Soldered mains joints hang under a circuit board, over an earthed metal floor. Please design an insulating layer for that floor, in case a loose strand or a clipped leg bridges the gap. The highest voltage is 342 V.

Measure x from the case's centreline and y from its front. The board covers x = -90 to 10 and y = 42 to 277, with its underside 8.5 mm above the floor. It rests on seven standoffs, 4.2 mm in diameter: at x = -83 and 3 for each of y = 47, 155 and 263, and one at (-40, 258). From y = 267 backwards a 1.2 mm panel lip covers the floor. The left side wall has a lip of the same thickness, which covers the floor from x = -85.5 out to the wall, for y = 20 to 260. The mains connector sits at the board's rear edge.

The standoffs are already in place when the layer goes in from above. A fan draws air through the case, so it must not lift. Surroundings are dry indoor air at -10 to 40 °C. We build 2,000 supplies a year, with one layer in each.

A flat layer with 342 V across it needs little thickness. I take 0.25 mm polyester film: 342 V / 0.25 mm = 1.4 kV/mm, where such film withstands tens of kV/mm. A steel-rule die cuts it cheaply at 2,000 a year, and it is stuck down so that the fan's air cannot lift it.

The film has the board's full outline: 100 x 235 mm, centred on (-40, 159.5). Each of the seven standoffs passes through a 6 mm hole, with 0.9 mm to spare all round. An 80 mm film would pass between the two rows of standoffs and need only one hole. The price would be a 10 mm strip under each side edge of the board, where the air gap alone insulates, and a strand or leg that bridges it reaches earthed metal.

A film that ended 1 mm short of the panel lip would lie flat there. But the board's last 11 mm would also rely on air, only 7.3 mm of it above the lip, and that is where the mains connector sits.

So the film runs over both lips, 4.5 mm onto the side wall's and 10 mm onto the panel's. It is cut flat, and the model below draws it so. It is then pressed down over the two 1.2 mm lips and stuck to them too. Beside each lip it slopes down to the floor with a little air beneath, but still lies between the board and the metal. Under the board, only the standoffs and the 0.9 mm ring round each stay bare.

The part in build123d (millimetres):

```python
"""Liner."""

from build123d import *

BOARD_X = -40
BOARD_SCREWS = [(BOARD_X + s * 43, y) for s in (-1, 1) for y in (47, 155, 263)] + [(BOARD_X, 258)]
LINER_T, LINER_W, LINER_L, LINER_Y, LINER_HOLE = 0.25, 100, 235, 159.5, 6  # the board's outline, drawn flat as it is cut

with BuildPart() as liner:
    with BuildSketch():
        with Locations((BOARD_X, LINER_Y)):
            Rectangle(LINER_W, LINER_L)
        with Locations(BOARD_SCREWS):
            Circle(LINER_HOLE / 2, mode=Mode.SUBTRACT)
    extrude(amount=LINER_T)

result = liner.part
```
